We need the pipe that leads gas through the side wall of a heated vacuum chamber to a compression elbow behind it. The chamber is 304 sheet, 4 mm thick, with a 9.6 mm hole.

Take the hole's centre on the wall's inner face as datum. The elbow's middle lies 35 mm outward and 66 mm to the rear, at the same height. Its socket faces forward, takes 3/8 inch tube (9.53 mm), and stops the tube 16 mm before the middle. The tube must be straight for at least 24 mm there.

Nothing may stand into the chamber, which is cleaned by wiping. The joint in the wall must be vacuum tight at 210 °C and see solvent vapour. The narrowest point elsewhere in the line is a 6.4 mm valve seat; don't throttle it. We use 1,000 a year.

The two ends are square to each other, so one bend joins them. I use 304 tube of 9.53 mm, the same steel as the chamber, because it is welded into the wall and meets the same vapours.

The tube starts flush with the inner face. One round weld from inside then seals it and leaves no crevice toward the chamber. A wall of 1.2 mm gives that weld more metal beside the 4 mm sheet than thin instrument tube would. The bore is still 7.13 mm, wider than the 6.4 mm seat.

The tube runs 35 mm outward, turns on a 20 mm centreline radius, and ends 50 mm behind the hole's centre. The bend uses 20 mm of each leg. That leaves 30 mm straight for nut and ferrule, against the 24 needed, and 15 mm straight through the wall. The bent tube is passivated with the welded chamber.

The model, in OpenSCAD:

```openscad
// Chamber port.

$fn = 192;
eps = 0.01;

ROOM = 229;
PORT_Y = 272;
PORT_X = 149.5;
SOCKET = 8;
FITTING_ARM = 24;
TUBE_STOP = FITTING_ARM - SOCKET;  // from a fitting's middle to the end of its tube

tube = 9.53;
wall = 1.2;  // the heavier tube that is welded into the chamber
bend = 20;
bore = tube - 2 * wall;

RISER_Y = 338;
PORT_RUN = [PORT_X - ROOM / 2, RISER_Y - TUBE_STOP - PORT_Y];  // along x, then along y

// A round bar that starts at the origin, runs along x and turns to y.
// Its ends go further by extra.
module bent_bar(d, radius, run, extra = 0) {
    translate([-extra, 0, 0])
        rotate([0, 90, 0])
            cylinder(d = d, h = run[0] - radius + extra + eps);

    translate([run[0] - radius, radius, 0])
        rotate([0, 0, -90])
            rotate_extrude(angle = 90)
                translate([radius, 0])
                    circle(d = d);

    translate([run[0], radius - eps, 0])
        rotate([-90, 0, 0])
            cylinder(d = d, h = run[1] - radius + extra + eps);
}

module bent_tube(outer, bore, radius, run) {
    difference() {
        bent_bar(outer, radius, run);
        bent_bar(bore, radius, run, extra = 1);
    }
}

// Passes through the wall and ends flush inside, where it takes one round weld before the back goes on.
module chamber_port() {
    bent_tube(tube, bore, bend, PORT_RUN);
}

chamber_port();
```
